Around a slit acetal bush sits the spring that makes it grip an 8 mm steel axle, so that a paint roller stays on yet pulls off by hand. Measured from the face of the bush's 11.5 mm collar, the seat is 5.5 mm long and 9.7 mm across, tapering to 9.6 mm. The axle spreads the bush by 0.4 mm. The spring has to add a squeeze of 200 to 250 N, summed round the axle, to the bush's own, and it must not fade while the roller stays on for years. A 13 mm bore turns round the assembly, so the spring has to stay under 12 mm across when spread. Water and paint reach it. The bush can be pinched a little smaller for fitting. The parts arrive loose in bulk, 300,000 a year.

Plastic would relax, so this is steel: 301 stainless strip, hard-rolled, which also stands the water. It is sheared, curled, stress relieved and tumbled.

The form is an open ring of just under one turn. A coil of several turns could wrap tight on the bush as the axle spreads it, and squeeze far more than wanted; an open ring can't.

The strip is 0.6 × 4 mm, which fits the seat with 1.5 mm to spare. The bore is 9.4 mm, which is 0.2 mm tight on the free bush and spreads the ring by 0.6 mm with the axle in. I estimate about 170 N at 790 MPa, raised to 200 to 250 N by friction on the bush when dry; both are to be tested. Spread, it is 11.2 mm across.

The curl runs through 335 degrees and ends in straights of 0.8 mm. The gap left narrows to about 0.5 mm, less than the strip's thickness, so loose rings don't link.

The model, in CadQuery:

```python
"""Clamp spring. An open ring of strip, under one turn so that it can't wrap tight. Drawn free: on the axle it is spread by 0.6 mm"""

import cadquery as cq

WIRE_D = 8
PRESS = 0.2
CLAMP_GRIP = 0.4
CLAMP_WALL = 1
SPRING_T, SPRING_L, SPRING_ARC, SPRING_END = 0.6, 4, 335, 0.8  # the strip, its curl and its straight ends
CLAMP_D = WIRE_D - CLAMP_GRIP + 2 * CLAMP_WALL
SPRING_R = (CLAMP_D - PRESS + SPRING_T) / 2

end = cq.Workplane("XY").box(SPRING_T, SPRING_END, SPRING_L, centered=(True, False, False))

spring = (
    cq.Workplane("XZ")
    .moveTo(SPRING_R, SPRING_L / 2)
    .rect(SPRING_T, SPRING_L)
    .revolve(SPRING_ARC, (0, 0, 0), (0, 1, 0))
    .union(end.translate((SPRING_R, -SPRING_END, 0)))
    .union(end.translate((SPRING_R, 0, 0)).rotate((0, 0, 0), (0, 0, 1), SPRING_ARC))
)

result = spring
```
